- Purpose: rear one of two parallel plates behind the wearer's belt, between which both legs of an exoskeleton swing sideways. It also takes the air hose.
- Datum: midway between the hinge axes; y to the left, z up (mm).
- Hinge screws, 8 mm shoulder: (±80, 0). The front plate lies 34 mm away and has the same thickness.
- Spacers between the plates, M5: (±65.1, 30.6) and (±46.4, −5.3).
- Upright stay, M4 screws: (0, −7), (0, 2), (0, 11).
- Air inlet, M16 bulkhead: (24, 3). Air distributor, M4: (±12, 32).
- Loads: 1.03 kN up or down at each hinge screw; 200 N across the hose plug, 35 mm behind the plate.
- Indoor use, with knocks. Five a year.

All the interfaces lie in one plane, so this is a flat laser-cut plate of 6061-T6, anodised black. The outline runs round the outer holes: 13 mm radius at the hinge screws, 7 mm at the upper spacers.

It is 3 mm thick. With the front plate and the 34 mm gap that makes 40 mm, a standard shoulder length.

The legs bend the plate edgewise about the stay: 1.03 kN × 80 mm = 82 N m. The plate is about 51 mm high there, and with the three screw holes taken off, the stress is about 100 MPa. Each hinge screw bears with 1,030 / (3 × 8) = 43 MPa.

The hose is the harsher load, because it bends the plate flatwise. I estimate 190 MPa against a yield of 240, still to be tested.

Only the two 8 mm hinge holes are reamed, in one jig with the front plate, so that both pairs line up. The inlet's hole is 16.3 mm. There is also a 28 mm opening at (−32, 13).

The model, in OpenSCAD:

```openscad
/* Hinge plate. Carries the air splitter, and the inlet with the drag of its hose.
Here x is the brief's y, to the left; z is up, and y runs to the rear from the middle of the plate's thickness. */

$fn = 96;

function polar(radius, angle, about = [0, 0]) = about + radius * [cos(angle), sin(angle)];

HINGE_SIDE = 80;
HINGE_RANGE = [-10, 25];
CLEAR_4 = 4.5;
CLEAR_5 = 5.5;
PIVOT_D = 8;
HINGE_TAIL = 145;
HINGE_SEAT = 19;
HINGE_STOP_R = 34;
BACK_T = 3;
BACK_LOBE = 13;
SPINE_REAR = [-7, 2, 11];
INLET_AT = [24, 3];
BULKHEAD_THREAD = [16, 1.5];
SPLITTER_Z = 32;
SPLITTER_SCREW = 12;

HINGE_STOPS = [
    for (i = [0, 1])
        polar(HINGE_STOP_R, HINGE_TAIL + [-1, 1][i] * HINGE_SEAT + HINGE_RANGE[i], [HINGE_SIDE, 0])
];
HINGE_PINS = [[-HINGE_SIDE, 0], [HINGE_SIDE, 0]];
SPACER_BOLTS = [for (side = [-1, 1], stop = HINGE_STOPS) [side * stop[0], stop[1]]];
SPLITTER_SCREWS = [for (side = [-1, 1]) [side * SPLITTER_SCREW, SPLITTER_Z]];


// A plate's outline, drawn round discs [x, z, radius].
module outline(discs) {
    hull()
        for (disc = discs)
            translate([disc[0], disc[1]])
                circle(r = disc[2]);
}

module holes(diameter, places) {
    for (place = places)
        translate(place)
            circle(d = diameter);
}

// A flat plate about y = 0, with its holes and slots.
module plate(thick, discs) {
    rotate([90, 0, 0])
        linear_extrude(height = thick, center = true)
            difference() {
                outline(discs);
                children();
            }
}

// One of the two plates between which both rear hinges turn.
module hinge_cheek() {
    half = [
        [HINGE_SIDE, 0, BACK_LOBE],
        [HINGE_STOPS[0][0], HINGE_STOPS[0][1], 7]
    ];
    plate(BACK_T, [for (side = [-1, 1], disc = half) [side * disc[0], disc[1], disc[2]]]) {
        holes(PIVOT_D, HINGE_PINS);
        holes(CLEAR_5, SPACER_BOLTS);
        children();
    }
}


hinge_cheek() {
    holes(CLEAR_4, concat(SPLITTER_SCREWS, [for (z = SPINE_REAR) [0, z]]));
    holes(28, [[-32, 13]]);
    holes(BULKHEAD_THREAD[0] + 0.3, [INLET_AT]);
}
```
